The motor of a robot joint drives its first planetary stage through this pinion: 2.02 N m at peak, up to 2,880 rpm, greased.

From the pinion's front end, the three planets lie at 0.3 to 6.3 mm. They have 36 teeth, module 0.4, profile shift -0.3 and 20° pressure angle, on a 19.2 mm circle, with 0.06 mm backlash. The rotor shaft's front face is at 9.8 mm. Its hole is 9.6 mm deep and broached with twelve grooves of module 0.4 tooth form, 4.3 mm across the lands and 5.3 mm across the grooves; the pinion is bonded there. A neighbouring shaft ends 0.7 mm ahead of the front end. The rotor goes in last, so the teeth must find the planets out of sight.

Twelve teeth follow from the 9.6 mm centre distance, and a +0.3 shift matches the planets. So small a gear has no room for a bore or a key: its root diameter is 4.04 mm. It is therefore a solid pinion with its own shank, 17.3 mm long.

The teeth are hobbed from end to end. On the last 7.5 mm their tips are ground to 5.27 mm, and they become the spline that fits the shaft's grooves with 0.03 mm of play. The spline carries the torque and the bond takes up the play.

Torsion at the root is 16 × 2,020 / (π × 4.04³) = 156 MPa, and each planet loads a tooth with 2.02 / 3 / 2.4 mm = 281 N. Case-hardened 16MnCr5 gives hard flanks on a tough core. A 0.3 mm chamfer at the front leads the teeth between the planets while the rotor is turned to mesh.

The model, in FreeCAD:

```python
"""Input sun."""

import math
import FreeCAD as App
import Part
from FreeCAD import Vector

LEAD = 0.3
FIT = 0.03
MODULE, SUN, BACKLASH, SPLINE_D = 0.4, 12, 0.06, 5.3
SHIFT = 0.3
PRESSURE_ANGLE = 20
SHANK_L, INPUT_SUN_L = 7.5, 9.8


def polar(radius, angle):
    return Vector(radius * math.cos(math.radians(angle)), radius * math.sin(math.radians(angle)), 0)


def corners(profile):
    """The (radius, z) corners of a turned profile given as (diameter, z) or (diameter, z, chamfer)."""
    points, out = [(d / 2, z) for d, z, *_ in profile], []
    for k, (here, (_, _, *size)) in enumerate(zip(points, profile)):
        for other in (points[k - 1], points[(k + 1) % len(points)]) if size else ():
            out.append(tuple(a + (b - a) * size[0] / math.dist(here, other) for a, b in zip(here, other)))
        if not size:
            out.append(here)
    return out


def half_section(profile):
    points = [Vector(r, 0, z) for r, z in corners(profile)]
    return Part.Face(Part.makePolygon(points + points[:1]))


def toothed(module, teeth, shift, thinning, radii):
    """Involute teeth. radii: bottom of the gap, start and end of the flank, top of the tooth."""
    alpha = math.radians(PRESSURE_ANGLE)
    base = module * teeth / 2 * math.cos(alpha)
    bottom, start, end, top = radii

    def half_angle(r):
        roll = math.acos(min(base / r, 1))
        thickness = math.pi / 2 + 2 * shift * math.tan(alpha) - thinning / module
        return math.degrees(thickness / teeth + math.tan(alpha) - alpha - math.tan(roll) + roll)

    edges = []
    for k in range(teeth):
        middle, step = k * 360 / teeth, 360 / teeth
        rise, fall = ([polar(r, middle + side * half_angle(r)) for r in (start, (start + end) / 2, end)] for side in (-1, 1))
        edges.append(Part.Arc(*rise).toShape())
        edges.append(Part.Arc(rise[-1], polar(top, middle), fall[-1]).toShape())
        edges.append(Part.Arc(*fall[::-1]).toShape())
        edges.append(Part.Arc(fall[0], polar(bottom, middle + step / 2), polar(start, middle + step - half_angle(start))).toShape())
    return Part.Face(Part.Wire(edges))


def tip_d(module, teeth, shift):
    return module * (teeth + 2 + 2 * shift)


def gear_outline(module, teeth, shift, backlash):
    radii = [module * (teeth / 2 + shift + height) for height in (-1.25, -1, 1, 1)]
    return toothed(module, teeth, shift, backlash / 2, radii)


INPUT_SUN_PROFILE = [(0, 0), (tip_d(MODULE, SUN, SHIFT), 0, LEAD), (tip_d(MODULE, SUN, SHIFT), INPUT_SUN_L),
                     (SPLINE_D - FIT, INPUT_SUN_L), (SPLINE_D - FIT, INPUT_SUN_L + SHANK_L, LEAD), (0, INPUT_SUN_L + SHANK_L)]

# The blank is turned by half a tooth so that its seam falls in a gap
blank = half_section(INPUT_SUN_PROFILE).revolve(Vector(0, 0, 0), Vector(0, 0, 1), 360)
blank = blank.rotated(Vector(0, 0, 0), Vector(0, 0, 1), 180 / SUN)
teeth = gear_outline(MODULE, SUN, SHIFT, BACKLASH).extrude(Vector(0, 0, INPUT_SUN_L + SHANK_L))
sun = blank.common(teeth).removeSplitter()

result = sun
Part.show(result)
```
